- Carries a servo motor's rotor and drives the customer's coupling. Stations run rearward from the mounting face; a pilot stands 3 mm before it.
- Coupling: 19 h6 to station -35, parallel key 6 x 6 x 22, M6 end thread.
- Front bearing: bore 20 mm, stations 0 to 14, held by a 1.2 mm circlip in front.
- Rotor sheets: bore 22 mm, 24.5 to 72.5, with a 4 mm wide tab reaching in to 10.1 mm from the axis. A 3 mm ring, bore 21.98 mm, sits at each end.
- Rear bearing: bore 15 mm, 96 to 107.
- Encoder hub: bore 8 mm, 118 to 124, stopped by the shaft's end; an M3 set screw bears at 121.
- Loads: 390 N sideways at -17.5, 150 N thrust, 7.1 N m peak, 4500 rpm.
- 20,000 a year.

Every fit lies on one axis, so the shaft is turned from C45 bar, induction hardened and ground between 60 degree centres left in both ends.

The diameters fall away both ways from a 25 mm collar, so each part slides on from its own end: bearing and circlip from the front; rings, sheets, rear bearing and hub from the rear. The sheets press onto 22.03 mm, and a 4.1 mm keyway takes their tabs. A 19.5 mm waist behind lets them pass freely.

The shoulder for the coupling stands at station -4.5, so a hub pushed home stays 1.5 mm clear of the pilot. Both bearing shoulders have run-outs for the grinding wheel.

Strength is ample: the side load puts 101 N on the rear bearing, which bends the front run-out with 101 x 89 / 729 = 12 MPa. The 8 mm stub has a flat for the set screw, so a burr there can't jam the hub.

The model, in FreeCAD:

```python
"""Shaft."""

import math
import FreeCAD as App
import Part
from FreeCAD import Vector

TAP_DRILL = {2: 1.6, 2.5: 2.05, 3: 2.5, 4: 3.3, 6: 5}
PITCH = {2: 0.4, 2.5: 0.45, 3: 0.5, 4: 0.7, 6: 1}
RUN_OUT = 3  # pitches drilled past a blind thread
PILOT_H = 3
FRONT_BEARING = (20, 47, 14, 28.6)  # 6204
REAR_BEARING = (15, 35, 11, 21.4)  # 6202; both have clearance C3, of which the tight journals take up the most
REAR_BEARING_AT = 96
CIRCLIP_GROOVE_D, CIRCLIP_GROOVE_W = 19, 1.3  # DIN 471
STACK_L = 48  # each pack is stacked to its height within half a sheet
STACK_AT = 24.5
STACK_END = STACK_AT + STACK_L
ROTOR_BORE = 22
TAB_W, TAB_AT = 4, 10.1  # keys each sheet to the shaft
BALANCE_T = 3
SHAFT_D, SHAFT_OUT = 19, 35
SHAFT_CHAMFER = 0.5
SHOULDER_AT = -PILOT_H - 1.5  # a hub that is pushed home stays clear of the pilot
SHAFT_THREAD, SHAFT_THREAD_L = 6, 15
SHAFT_CENTRES = (7, 3)  # mouths of the 60 degree centres for grinding
KEY_W, KEY_L, KEY_DEEP, KEY_AT = 6, 22, 3.5, -20
JOURNAL_TIGHT = 0.01  # k5
CORE_TIGHT = 0.03
COLLAR_D = 25
CORE_SEAT_AT = STACK_AT - BALANCE_T
CORE_SEAT_END = STACK_END + BALANCE_T + 1
CORE_KEYWAY_W, CORE_KEYWAY_FLOOR = TAB_W + 0.1, TAB_AT - 0.2
WAIST_D = 19.5
STUB_D, STUB_PLAY, SHAFT_END = 8, 0.006, 124
STUB_FLAT, STUB_FLAT_AT = 3.5, 118.5  # for the hub's set screw
RELIEF_W, RELIEF_DEEP = 1.5, 0.25  # run-outs at shoulders


def tan(degrees):
    return math.tan(math.radians(degrees))


def revolved(points):
    """A solid of (radius, z) points, revolved about z."""
    corners = [Vector(r, 0, z) for r, z in points]
    section = Part.Face(Part.makePolygon(corners + corners[:1]))
    return section.revolve(Vector(0, 0, 0), Vector(0, 0, 1), 360)


def tapped_hole(size, length, drilled=None):
    """A blind tapped hole from z = 0 downward: the thread, and the drill's run-out under it."""
    drilled, r = drilled or length + RUN_OUT * PITCH[size], TAP_DRILL[size] / 2
    return revolved([(0, 0), (size / 2, 0), (size / 2, -length), (r, -length), (r, -drilled), (0, -drilled - r / tan(70))])


def centre(mouth):
    """A 60 degree centre from z = 0 downward."""
    depth = mouth / 2 / tan(30)
    return Part.makeCone(0, mouth / 2, depth, Vector(0, 0, -depth))


def keyway(width, floor, start, end):
    """A round-ended keyway on the -y side, from its floor outward; start and end are the centres of its ends."""
    r, y = width / 2, -floor
    a, b = Vector(r, y, start), Vector(r, y, end)
    c, d = Vector(-r, y, end), Vector(-r, y, start)
    outline = Part.Wire([
        Part.LineSegment(a, b).toShape(),
        Part.Arc(b, Vector(0, y, end + r), c).toShape(),
        Part.LineSegment(c, d).toShape(),
        Part.Arc(d, Vector(0, y, start - r), a).toShape(),
    ])
    return Part.Face(outline).extrude(Vector(0, -width, 0))


SHAFT_STEPS = (
    (SHAFT_D - 0.006, -SHAFT_OUT, SHOULDER_AT),  # h6
    (FRONT_BEARING[0] + JOURNAL_TIGHT, SHOULDER_AT, FRONT_BEARING[2]),
    (COLLAR_D, FRONT_BEARING[2], CORE_SEAT_AT),
    (ROTOR_BORE + CORE_TIGHT, CORE_SEAT_AT, CORE_SEAT_END),
    (WAIST_D, CORE_SEAT_END, REAR_BEARING_AT),
    (REAR_BEARING[0] + JOURNAL_TIGHT, REAR_BEARING_AT, REAR_BEARING_AT + REAR_BEARING[2]),
    (STUB_D - STUB_PLAY, REAR_BEARING_AT + REAR_BEARING[2], SHAFT_END),
)
COLLAR = 2  # the step that the others fall away from
SHAFT_GROUND = (0, 1, 3, 5, 6)
SHAFT_RELIEFS = ((1, FRONT_BEARING[2] - RELIEF_W), (5, REAR_BEARING_AT))  # step, first station


def shaft_profile(stock=0):
    """(radius, station) along the shaft, with so much left on the ground diameters."""
    points = []
    for k, (d, start, end) in enumerate(SHAFT_STEPS):
        left = stock * (k in SHAFT_GROUND)
        r, edge = d / 2 + left, (SHAFT_CHAMFER if k in (0, len(SHAFT_STEPS) - 1) else 0.3) + left
        points += [(r - edge, start), (r, start + edge)] if k <= COLLAR else [(r, start)]
        points += [(r, end - edge), (r - edge, end)] if k >= COLLAR else [(r, end)]
    return points


shaft = revolved([(0, -SHAFT_OUT), *shaft_profile(), (0, SHAFT_END)])

grooves = [(SHAFT_STEPS[k][0] / 2 - RELIEF_DEEP, start, RELIEF_W) for k, start in SHAFT_RELIEFS]
for floor, start, width in [*grooves, (CIRCLIP_GROOVE_D / 2, -CIRCLIP_GROOVE_W, CIRCLIP_GROOVE_W)]:
    shaft = shaft.cut(revolved([(floor, start), (floor + 1, start), (floor + 1, start + width), (floor, start + width)]))

front = App.Placement(Vector(0, 0, -SHAFT_OUT), App.Rotation(Vector(1, 0, 0), 180)).toMatrix()
shaft = shaft.cut(tapped_hole(SHAFT_THREAD, SHAFT_THREAD_L).transformed(front))
shaft = shaft.cut(centre(SHAFT_CENTRES[0]).transformed(front))
shaft = shaft.cut(centre(SHAFT_CENTRES[1]).translated(Vector(0, 0, SHAFT_END)))

key_reach = (KEY_L - KEY_W) / 2
shaft = shaft.cut(keyway(KEY_W, SHAFT_D / 2 - KEY_DEEP, KEY_AT - key_reach, KEY_AT + key_reach))
shaft = shaft.cut(keyway(CORE_KEYWAY_W, CORE_KEYWAY_FLOOR, STACK_AT, CORE_SEAT_END))

shaft = shaft.cut(Part.makeBox(STUB_D, STUB_D, SHAFT_END - STUB_FLAT_AT, Vector(-STUB_D / 2, -STUB_FLAT - STUB_D, STUB_FLAT_AT)))

result = shaft.removeSplitter()
Part.show(result)
```
